A rib holds the section of a drone's wing between servo and tip. It stands square to the span at x = 770 mm; y = 0 is the trailing edge, positive aft.

1. Chord here 216 mm; skins 1.0 mm, glued to the rib above and below.
2. The spar crosses at y = -135: a 3 mm upright web, slotted from above to mid-height, between two carbon caps 8 x 2 mm.
3. Three foam stringers, 3 mm thick, cross at y = -170, -106 and -79. Each keeps a foot 2.5 mm high under the rib.
4. A web that closes the wing ahead of the aileron has its front face 50.5 mm from the trailing edge.
5. The rib collects 35 N of lift in a 3 g gust. No leads pass here.
6. 240 a year, and every gram counts.

Thirty-five newtons spread over a rib that is some 160 mm long hardly load it. What matters is that it holds the outline and finds its own place. I cut it from 3 mm plywood, which glues well to web and skins and needs no tool of its own.

Rib and spar web interlock: the web is slotted from above, so the rib has a 3.4 mm slot from below to mid-height and drops over it. Notches 8.5 mm wide let the caps run through unbroken. Three more notches from below, 3.4 mm wide, straddle the feet of the stringers. The outline leaves 0.18 mm for glue at the top and 0.25 mm at the bottom, and ends 0.15 mm ahead of the rear web. A slot of about 51 x 9 mm lightens the nose.

The part in build123d (millimetres):

```python
"""Middle rib."""

import math
from build123d import *

BOND = 0.15  # glue line
LAP = 0.18  # glue between a lap or a deck and the skin
SEAM = 0.09  # from a formed half's rim to its parting plane
PLY = 3  # frames, decks, ribs and webs
ROOT_X, TIP_X = 105, 1125
ROOT_CHORD, TIP_CHORD = 271, 187
SKIN, SKIN_NOSE = 1.0, 1.2
UPPER = (0.045, 0.112, 0.100, 56, 0.18)
LOWER = (0.028, 0.042, 0.036, 135, 0.03)
BOOM_X = 392
AILERON_X, AILERON_CHORD = (595, 1123), 40
LIP = 7
HORN_X = 8
SERVO_FRAME = 39.2
JOINT_GAP, RIB_GLUE = 0.3, (LAP, 0.25)  # the ribs' glue lines: above, below
SLEEVE = 22
JOINER_AT = (-185, 6.4)
SPAR_Y, SPAR_END, CAP, CAP_GLUE = (-167, -118), 1108, (8, 2), (0.75, 0.3)
HARDPOINT = 15.875
REAR_WEB = 1.5
STRINGERS = {"inner nose": ((114, -208), (380, -200)), "inner front": ((114, -113), (380, -108)), "inner middle": ((114, -84), (380, -84)),
             "inner rear": ((114, -50), (380, -42)), "outer nose": ((404, -192), (SPAR_END, -150)), "outer front": ((612, -112), (SPAR_END, -94)),
             "outer middle": ((404, -87), (SPAR_END, -72)), "short front": ((404, -110), (560, -106)), "short rear": ((404, -50), (560, -44))}
STRINGER, STRINGER_FOOT = 3, 2.5  # thickness; the height that runs on under a rib


def closed(*parts):
    """A closed wire through edges and corner points, with straight lines between them."""
    ends = [(p @ 0, p @ 1) if isinstance(p, Edge) else (Vector(p), Vector(p)) for p in parts]
    edges = []
    for part, (_, end), (start, _) in zip(parts, ends, ends[1:] + ends[:1]):
        edges += [part] if isinstance(part, Edge) else []
        edges += [Edge.make_line(end, start)] if (end - start).length > 1e-5 else []
    return Wire(edges)


def surface(foil, chord, wall=0.0, size=1.0, nose_wall=None):
    """One surface of an aerofoil as (y, height), trailing edge at y = 0: the six poles of its curve, and the end of its flat aft part."""
    nose, shoulder, crest, flat, slope = foil
    edge, front = SEAM + SKIN - wall, nose_wall or wall
    reach = flat + 0.3 * (0.75 * chord - flat)
    points = [(-chord, 0), (-0.998 * chord, nose * chord), (-0.9 * chord, shoulder * chord), (-0.5 * chord - 0.35 * flat, crest * chord),
              (-reach, slope * reach), (-flat, slope * flat), (0, 0)]
    shifts = [(front, SEAM), (front, SEAM - 1.2 * front), (0.3 * wall, -0.95 * wall), (0, -wall), (0, edge), (0, edge), (0, edge)]
    lowest = (SEAM, SEAM + 0.2, SEAM + 0.2, SEAM + 0.2, -wall, -wall, -wall)
    return [(y * size + dy, max(z * size + dz, low)) for (y, z), (dy, dz), low in zip(points, shifts, lowest)]


def foil_wire(upper, lower, short=0.0):
    """A whole aerofoil from the points of its two surfaces; it may stop short of the trailing edge."""
    nose = (upper[0] + lower[0]) / 2
    ends = [p[6] + (p[5] - p[6]) * (short / (p[6].Y - p[5].Y)) for p in (upper, lower)]
    return closed(Edge.make_bezier(nose, *upper[1:6]), *ends, Edge.make_bezier(*lower[5:0:-1], nose))


def foil_z(points, y):
    """The height of a surface at that place along the chord."""
    if y > points[5].Y:
        return points[6].Z + (points[5].Z - points[6].Z) * (points[6].Y - y) / (points[6].Y - points[5].Y)
    return Edge.make_bezier(*points[:6]).distance_to_with_closest_points(Edge.make_line((points[0].X, y, -50), (points[0].X, y, 50)))[1].Z


def wing_chord(x):
    return ROOT_CHORD + (TIP_CHORD - ROOT_CHORD) * (x - ROOT_X) / (TIP_X - ROOT_X)


def wing_points(x, up, wall=0.0, nose_wall=None):
    return [Vector(x, y, up * z) for y, z in surface(UPPER if up > 0 else LOWER, wing_chord(x), wall, nose_wall=nose_wall)]


SERVO_RIB = SERVO_FRAME + BOND + PLY / 2
SERVO_RIB_X = AILERON_X[0] + HORN_X - SERVO_RIB
BOOM_RIB = (HARDPOINT + PLY) / 2 + BOND
RIB_X = {"root": ROOT_X + JOINT_GAP + PLY / 2, "latch": 172, "inner": 240, "bay": 312, "inner boom": BOOM_X - BOOM_RIB, "outer boom": BOOM_X + BOOM_RIB,
         "lead": 480, "servo": SERVO_RIB_X, "middle": 770, "outer": 945}
SPAR_SWEEP = math.degrees(math.atan2(SPAR_Y[1] - SPAR_Y[0], TIP_X - ROOT_X))
SPAR_X = RIB_X["root"] + PLY / 2 + 2 * BOND
WEB_Y = -LIP - 2 - REAR_WEB  # the rear web's front face, from the hinge line


def rib_face(upper, lower, short):
    """A rib's outline, x aft and y up. The tip of its nose is cut off for the seam's glue."""
    with BuildSketch() as sketch:
        add(Plane.YZ.to_local_coords(Face(foil_wire(*([Vector(0, p.Y, p.Z) for p in points] for points in (upper, lower)), short))))
        with Locations((upper[0].Y + 1.5, 0)):
            Rectangle(10, 40, align=(Align.MAX, Align.CENTER), mode=Mode.SUBTRACT)
    return sketch.sketch


def spar_y(x):
    return SPAR_Y[0] + (x - ROOT_X) * math.tan(math.radians(SPAR_SWEEP))


def spar_z(x):
    """Bottom and top of the spar's web, which are straight lines."""
    ends = [[foil_z(wing_points(v, up, SKIN), spar_y(v)) - up * (CAP[1] + 0.1 + room) for up, room in zip((-1, 1), CAP_GLUE)] for v in (SPAR_X, SPAR_END)]
    return [a + (b - a) * (x - SPAR_X) / (SPAR_END - SPAR_X) for a, b in zip(*ends)]


def stringer_y(name, x):
    (x0, y0), (x1, y1) = STRINGERS[name]
    return y0 + (y1 - y0) * (x - x0) / (x1 - x0)


def stringer_z(name, x, up):
    """Its lower (-1) or upper (1) edge, a glue line from the skin, which runs straight from root to tip."""
    root = ROOT_X + JOINT_GAP
    points = [a + (b - a) * ((x - root) / (TIP_X - root)) for a, b in zip(*(wing_points(end, up, SKIN, SKIN_NOSE) for end in (root, TIP_X)))]
    return up * (min(up * foil_z(points, stringer_y(name, x) + side * STRINGER / 2) for side in (1, -1)) - BOND)


def crosses(name, x):
    return STRINGERS[name][0][0] < x < STRINGERS[name][1][0]


TO_REAR_WEB = AILERON_CHORD - WEB_Y + BOND
name = "middle"
holes = ()
slots = ()
short = TO_REAR_WEB

x = RIB_X[name]
outline = rib_face(*(wing_points(x + PLY / 2, up, SKIN + glue, SKIN_NOSE + 0.1) for up, glue in zip((1, -1), RIB_GLUE)), short)
(bottom, top), nose = spar_z(x), -wing_chord(x)
reach = (JOINER_AT[0] - SLEEVE / 2 if x < BOOM_X + 20 else spar_y(x) - CAP[0] / 2) - nose
feet = [(stringer_y(each, x), stringer_z(each, x, -1) + STRINGER_FOOT + BOND) for each in STRINGERS if crosses(each, x)]
with BuildPart() as part:
    with BuildSketch():
        add(outline)
        with Locations((nose + reach / 2 + 3, 4.5)):
            SlotOverall(reach - 26, 9, rotation=5, mode=Mode.SUBTRACT)
        for at, diameter in holes:
            with Locations(at):
                Circle(diameter / 2, mode=Mode.SUBTRACT)
        for at, length, height, radius in slots:
            with Locations(at):
                RectangleRounded(length, height, radius, mode=Mode.SUBTRACT)
        for at in feet:
            with Locations(at):
                Rectangle(STRINGER + 0.4, 10, align=(Align.CENTER, Align.MAX), mode=Mode.SUBTRACT)
        if name != "root":
            with Locations((spar_y(x), bottom - 5), (spar_y(x), top + 5)):
                Rectangle(CAP[0] + 0.5, 10, mode=Mode.SUBTRACT)
            with Locations((spar_y(x), (top + bottom) / 2 + 0.1)):
                Rectangle(PLY + 0.4, 30, align=(Align.CENTER, Align.MAX), mode=Mode.SUBTRACT)
    extrude(amount=PLY / 2, both=True)

result = part.part
```
